- Closes either end of a screw-driven slide: it holds the screw's bearings, the two guide rods and, at one end, the motor's housing.
- Datum: the screw's axis and the block's inner face.
- Rods: 19.05 mm, 52.4 mm to each side and 5.5 mm below the axis. The slide's spine already fixes their spacing.
- Bearings: 22 mm outside. At the motor end a 14 mm wide pair starts 4 mm in, clamped by a 39.9 mm cap with four M3 screws on a 22 mm square. At the other end one 7 mm bearing, 8 mm in, must float.
- Coupling: 25 mm across, starts 23.5 mm in; its clamp screw, 28 mm in, is tightened from above.
- Outer face: 38.1 mm pilot, four M4 on a 47.14 mm square.
- Spine: two M4 threads, 13 mm to each side, 23 mm below the axis.
- Thrust: 430 N, 600 N peak.
- 36 a year, indoors.

One block with every feature serves both ends, so the shop mills one batch of 36 and the motor can go on either end. It is 6061-T6, with outline, rod bores and bearing seat cut in one set-up, which keeps screw and rods parallel.

The 36 mm thickness is a stack: a 4.8 mm cap recess, the 22 mm seat down to 18 mm, a 3 mm shoulder with a 20 mm hole, then a 28 mm well for the coupling. The recess is 0.8 mm deeper than the pair's front face, so the cap presses on the bearings and not on the block. A single bearing 8 mm in has about 3 mm free on each side.

One rod bore is widened by 0.3 mm sideways, because the spine sets the spacing. An M6 set screw under each rod locks it. A 9 mm hole from above reaches the coupling's clamp screw.

The model, in CadQuery:

```python
"""End block. Inner face at x = 0. One block serves both ends, so the motor can go on either."""

import math
import cadquery as cq

PITCH = {2: 0.4, 3: 0.5, 4: 0.7, 5: 0.8, 6: 1, 8: 1, 10: 1.5, 20: 1, 22: 1}  # M8, M20 and M22 are fine
CLEAR = {2: 2.2, 3: 3.4, 4: 4.5, 5: 5.5, 6: 6.6}
RUN_OUT = 2  # pitches of drilled hole under a blind thread
LEAD_IN = 0.5


def grid(a, b, x=0, y=0):
    """The corners of an a by b pattern about x, y."""
    return [(x + i * a / 2, y + j * b / 2) for i, j in ((-1, -1), (1, -1), (1, 1), (-1, 1))]


WIDTH = 152.4
BLOCK_H, BLOCK_T = 57.15, 36
ROD_Y = 52.4
ROD_Z = -5.5
ROD_BORE = 19.08
ROD_FLOAT = 0.3
M4_BORE = 7.5
TIES, TIE_SINK, TIE_TAP = [(-13, -23), (13, -23)], 6, 12  # end block to spine
BEARING_D = 22
BEARING_W = 7
CAP_D = 40
CAP_T = 4
CAP_RECESS = 4.8
CAP_TAP = 7.5
CAP_HOLES = grid(22, 22)
SEAT_END = CAP_T + 2 * BEARING_W
THROAT_D, THROAT_END, WELL_D = 20, 21, 28
COUPLING_AT = 23.5
CLAMP_IN = 4.5
KEY_HOLE_D = 9
BLOCK_KEY_HOLE = COUPLING_AT + CLAMP_IN
MOTOR_HOLES = grid(47.14, 47.14)
PILOT_BORE = 38.15
PILOT_DEPTH = 2


def turned(*corners):
    """An outline of (diameter, z) corners revolved about z."""
    outline = cq.Workplane("XZ").polyline([(d / 2, z) for d, z in corners]).close()
    return outline.revolve(360, (0, 0), (0, 1)).val()


def point_of(d, angle=140):
    """The length of a drill's point."""
    return d / 2 / math.tan(math.radians(angle / 2))


def tapped_hole(d, depth, angle=140):
    """A blind thread at its major diameter, with the tap drill's hole under it."""
    core, deep = d - PITCH[d], depth + RUN_OUT * PITCH[d]
    return turned((0, 0), (d, 0), (d, -depth), (core, -depth), (core, -deep), (0, -deep - point_of(core, angle)))


def seat(d, depth, lead=LEAD_IN):
    """A flat-bottomed bore with a lead-in at its mouth."""
    return turned((0, 0), (d + 2 * lead, 0), (d, -lead), (d, -depth), (0, -depth))


def cut_at(body, plane, points, tool):
    """Cut the tool from the body at each point of the plane."""
    return body.copyWorkplane(plane).pushPoints(points).cutEach(lambda loc: tool.moved(loc), True)


# local x is z and local y is y on the two inner planes
inner = cq.Workplane("ZY")
recess = cq.Workplane("ZY", origin=(CAP_RECESS, 0, 0))
outer = cq.Workplane("YZ", origin=(BLOCK_T, 0, 0))

p = cq.Workplane("YZ").rect(WIDTH, BLOCK_H).extrude(BLOCK_T)
p = cut_at(p, inner, [(0, 0)], seat(CAP_D, CAP_RECESS))
p = cut_at(p, recess, [(0, 0)], seat(BEARING_D, SEAT_END - CAP_RECESS))
p = cut_at(p, recess, [(z, y) for y, z in CAP_HOLES], tapped_hole(3, CAP_TAP))
p = cut_at(p, inner, [(ROD_Z, side * ROD_Y) for side in (-1, 1)], seat(ROD_BORE, BLOCK_T))
p = p.cut(
    cq.Workplane("YZ")
    .center(ROD_Y, ROD_Z)
    .slot2D(ROD_FLOAT + ROD_BORE, ROD_BORE)
    .extrude(BLOCK_T)
)
p = p.copyWorkplane(outer).pushPoints([(0, 0)]).cboreHole(THROAT_D, WELL_D, BLOCK_T - THROAT_END)
p = cut_at(p, outer, [(0, 0)], seat(PILOT_BORE, PILOT_DEPTH))
p = cut_at(p, outer, MOTOR_HOLES, tapped_hole(4, TIE_TAP))
p = p.copyWorkplane(outer).pushPoints(TIES).cboreHole(CLEAR[4], M4_BORE, TIE_SINK)
p = p.cut(
    cq.Workplane("XY")
    .center(BLOCK_KEY_HOLE, 0)
    .circle(KEY_HOLE_D / 2)
    .extrude(BLOCK_H)
)
p = p.cut(
    cq.Workplane("XY", origin=(0, 0, ROD_Z))
    .pushPoints([(BLOCK_T / 2, side * ROD_Y) for side in (-1, 1)])
    .circle(6 / 2)
    .extrude(-BLOCK_H)
)

result = p
```
